Where a 15 kV fuse canister bolts between two 600 A bushing cones, air is left round the live lug, and this piece must enclose it at the lug's potential. From the crossing of the bushings' axis and the canister's axis, its neighbours are a round lug shank 32 mm across along the canister, a live end cap 66 mm across that stands out of the nose from 68 mm, a cone on each side that starts 6 mm out at 39.9 mm diameter and reaches 52.1 mm at 87 mm, and the canister's insulated nose, 72 mm across at 72 mm and 96 mm across at 196 mm, where its earthed shell begins. Insulation fills the room to an outer earthed shell of 107 mm bore round the canister and 73 mm round the bushings; it must hold a 95 kV impulse, at least 60 mm of sealed joint must remain along the nose, and 1,500 pieces are needed a year.

Cones, shank and nose are all pushed in, so the piece has to stretch and still conduct. Conductive EPDM, moulded on cores that pull out three ways, does both.

Each bore is smaller than what enters it: 0.7 mm on the radius at the cones, 0.2 mm at the shank and 1.2 mm at the nose. That keeps the rubber in contact.

Across the bushings it is a barrel 48 mm in diameter and 46 mm long, which covers the first 17 mm of each cone. Along the canister it widens to swallow the step at the nose and ends at 128 mm, leaving 196 − 128 = 68 mm of joint. The wall there is 3.3 mm.

At that end it is 87 mm across, 10 mm inside the shell, so the impulse stress on its smooth side is 95 / (43.5 × ln(53.5/43.5)) = 10.6 kV/mm. The outer edges of barrel and end are rounded to 2.5 mm, which lowers the field's peak there but doesn't remove it. A lone round edge of that radius, 10 mm from a flat earth, would see 95 × √(12.5² − 2.5²) / (2.5 × 10 × arcosh(12.5/2.5)) = 20 kV/mm. The rubber behind the edge shields it, so the peak lies between the two figures, and the 95 kV impulse test on the moulded tee has to show that the insulation holds it.

The part in OpenSCAD (millimetres):

```openscad
// Tee insert.

$fn = 180;

shield_wall = 3;
body_r = 51;
stretch = 1.2;
squeeze = 0.2;
// taper between body and tee
joint_x = 72;
joint_end_x = 196;
joint_r = 36;
tee_insert_x = 128;
tee_insert_r = 43.5;
cone_tip_r = 19.25;
cone_foot_r = 25.35;
cone_length = 81;
spade_t = 12;
spade_r = 16;
cap_x = 68;

cone_y = spade_t / 2 + cone_length;
arc_steps = 12;

function unit(v) = v / norm(v);

// The arc that rounds corner p between its neighbours a and b.
function corner(a, p, b, radius) =
    let (
        u = unit(a - p),
        w = unit(b - p),
        half = acos(u * w) / 2,
        centre = p + unit(u + w) * radius / sin(half),
        from = p + u * radius / tan(half) - centre,
        to = p + w * radius / tan(half) - centre,
        start = atan2(from.y, from.x),
        sweep = sign(cross(from, to)) * (180 - 2 * half)
    )
    [for (i = [0:arc_steps])
        let (angle = start + sweep * i / arc_steps)
        centre + radius * [cos(angle), sin(angle)]];

function flat(p) = [p[0], p[1]];

// An outline through [u, v], or [u, v, radius] where the corner is round.
function outline(points) =
    let (n = len(points))
    [for (i = [0:n - 1])
        let (p = points[i])
        each len(p) == 3
            ? corner(flat(points[(i + n - 1) % n]), flat(p), flat(points[(i + 1) % n]), p[2])
            : [p]];

// A profile of [length, radius], revolved about the z axis.
module turned(profile) {
    rotate_extrude()
        polygon([for (p = outline(profile)) [p[1], p[0]]]);
}

module along_x() {
    rotate([0, 90, 0]) children();
}

module along_y() {
    rotate([-90, 0, 0]) children();
}

function joint_seat_r(x) =
    joint_r - stretch + (body_r - shield_wall - joint_r) * (x - joint_x) / (joint_end_x - joint_x);

module tee_cavities() {
    // the two bushing cones, and the seat of lug and body
    along_y() turned([
        [-cone_y, 0],
        [-cone_y, cone_foot_r],
        [-spade_t / 2, cone_tip_r],
        [spade_t / 2, cone_tip_r],
        [cone_y, cone_foot_r],
        [cone_y, 0]
    ]);
    along_x() turned([
        [0, 0],
        [0, spade_r - squeeze],
        [32, spade_r - squeeze, 4],
        [cap_x - 10, joint_seat_r(joint_x), 4],
        [joint_x, joint_seat_r(joint_x)],
        [joint_end_x, joint_seat_r(joint_end_x)],
        [joint_end_x, 0]
    ]);
}

module tee_insert_outside() {
    // a cage at the lug's potential round the bolted joint and the fuse's far end
    along_x() turned([
        [0, 0],
        [0, spade_r + 4],
        [30, spade_r + 4, 6],
        [cap_x - 12, joint_r + 3, 8],
        [tee_insert_x, tee_insert_r, 2.5],
        [tee_insert_x, 0]
    ]);
    along_y() turned([[-23, 0], [-23, 24, 2.5], [23, 24, 2.5], [23, 0]]);
}

module tee_insert() {
    difference() {
        tee_insert_outside();
        tee_cavities();
    }
}

tee_insert();
```
